A toothed belt runs on the outside of a painting robot's shoulder housing, and cables cross over it. This part encloses both. Datum: the shoulder axis, on the housing's flat, milled side.

- The shoulder pulley turns on the axis, in a bearing seat 85 mm across. The motor's axis is 150 mm behind. The pulleys are up to 80 mm across and stand up to 27 mm out.
- The motor sits in a recess that reaches 221.5 mm behind the datum and 70 mm above and below. The part must cover it.
- The cables bow out to 57.5 mm, near the middle height.
- The flat extends 125 mm in front, 240 behind and 124 above and below. It may be tapped.
- Purge air inside at 5 kPa; solvent mist, wiping and knocks outside.
- It comes off for belt changes. 150 a year.

A deep, closed shell with a flat rim suits sand casting round a core at 150 a year. Folded sheet would need long airtight welds round its corners. A356 matches a cast housing and takes knocks.

The inside is about 277 × 147 mm. It clears the motor recess by about 2 mm at the rear and 3.5 mm above and below. The shell is 64 mm deep with a 4.5 mm wall, so 59.5 mm is free inside, 2 mm more than the cables need. Corners of 45 mm let the sand flow and are easy to wipe.

All sides lean 2°, so that pattern and core box draw freely. The rim is cast with 2 mm to spare and milled flat, to bed on sealant.

The pressure pushes with about 277 × 147 mm × 5 kPa = 204 N. Six M5 screws take it, 34 N each, through a 6 mm flange on the two long sides. At the ends, which have no screws, it stands out only 4 mm.

With six plain screws, nothing would surely earth the cover: paint and sealant part it from the earthed housing, wiping can charge it, and a spark could light the solvent mist. So the seat of the lower rear screw is masked from the paint, 11 mm across. That screw goes in dry, on an M5 toothed washer 10 mm across, which bites into the bare metal and earths the cover to the housing.

The part in build123d (millimetres):

```python
"""Shoulder belt cover. Z = 0 is its rim, on the housing's flat; Z points outward, X forward and Y up. The origin lies 85 mm behind the shoulder axis."""

from functools import cache
from math import radians, tan
from build123d import *

X, Y, Z = Vector(1, 0, 0), Vector(0, 1, 0), Vector(0, 0, 1)
SIDE_COVER_FROM, SIDE_COVER_TO, SIDE_COVER_WIDTH, SIDE_COVER_CORNER, SIDE_COVER_DEPTH = -228, 58, 156, 45, 64
SIDE_COVER_WALL, SIDE_COVER_RIM, SIDE_COVER_FLANGE = 4.5, 14, 6
CLEARANCE = {3: 3.4, 4: 4.5, 5: 5.5, 6: 6.6, 8: 9, 10: 11, 16: 17.5}
COUNTERBORE = {3: 6.5, 4: 8, 5: 9.5, 6: 11, 8: 15}


def facing(way, x=0, y=0, z=0, turn=0):
    """A place at x, y, z whose own Z points that way."""
    return Plane((x, y, z), x_dir=Y if abs(way.X) > 0.5 else X, z_dir=way).location * Rot(0, 0, turn)


def sunk(places, depth):
    return [place * Pos(0, 0, -depth) for place in places]


def polygon(points):
    return Face(Wire.make_polygon(points))


def spun(points):
    return Solid.revolve(polygon([(r, 0, z) for r, z in points]), 360, Axis.Z)


def placed(solid, places, mode):
    add([solid.moved(place) for place in (places if isinstance(places, list) else [places])], mode=mode)


def drilled(places, d, depth, point=False):
    placed(spun([(0, 0), (d / 2, 0), (d / 2, -depth), (0, -depth - point * d / 2 * tan(radians(20)))]), places, Mode.SUBTRACT)


def cleared(places, size, depth, head=0):
    """Clearance holes for that screw, with a counterbore as deep as head."""
    drilled(places, CLEARANCE[size], depth)
    if head:
        drilled(places, COUNTERBORE[size], head)


def oblong(length, width, corner, x=0, y=0):
    with BuildSketch() as sketch:
        with Locations((x, y)):
            RectangleRounded(length, width, corner)
    return sketch.sketch.face()


SIDE_COVER_SCREWS = [facing(Z, x, side * (SIDE_COVER_WIDTH + SIDE_COVER_RIM + 2) / 2) for x in (-95, 0, 95) for side in (-1, 1)]


@cache
def side_cover_skin():
    length, raw = SIDE_COVER_TO - SIDE_COVER_FROM, Pos(0, 0, -2)
    with BuildPart() as part:
        extrude(oblong(length, SIDE_COVER_WIDTH, SIDE_COVER_CORNER).moved(raw), SIDE_COVER_DEPTH + 2, taper=2)
        fillet(part.faces().sort_by(Axis.Z)[-1].edges(), 6)
        extrude(oblong(length + 8, SIDE_COVER_WIDTH + 2 * SIDE_COVER_RIM, SIDE_COVER_CORNER + 4).moved(raw), SIDE_COVER_FLANGE + 2, taper=2)
        fillet(part.faces().filter_by(Plane.XY).sort_by(Axis.Z)[1].inner_wires()[0].edges(), 2)
    return part.part


@cache
def side_cover_room():
    length, wall = SIDE_COVER_TO - SIDE_COVER_FROM, SIDE_COVER_WALL
    with BuildPart() as part:
        extrude(oblong(length - 2 * wall, SIDE_COVER_WIDTH - 2 * wall, SIDE_COVER_CORNER - wall).moved(Pos(0, 0, -2)), SIDE_COVER_DEPTH - wall + 2, taper=2)
        fillet(part.faces().sort_by(Axis.Z)[-1].edges(), 3)
    return part.part


@cache
def make_shoulder_belt_cover():
    with BuildPart() as part:
        add(side_cover_skin())
        add(side_cover_room(), mode=Mode.SUBTRACT)
        split(bisect_by=Plane.XY)
        cleared(sunk(SIDE_COVER_SCREWS, -SIDE_COVER_FLANGE), 5, SIDE_COVER_FLANGE)  # the first one's screw earths the cover: its seat is masked from the paint, 11 across
    return part.part


result = make_shoulder_belt_cover()
```
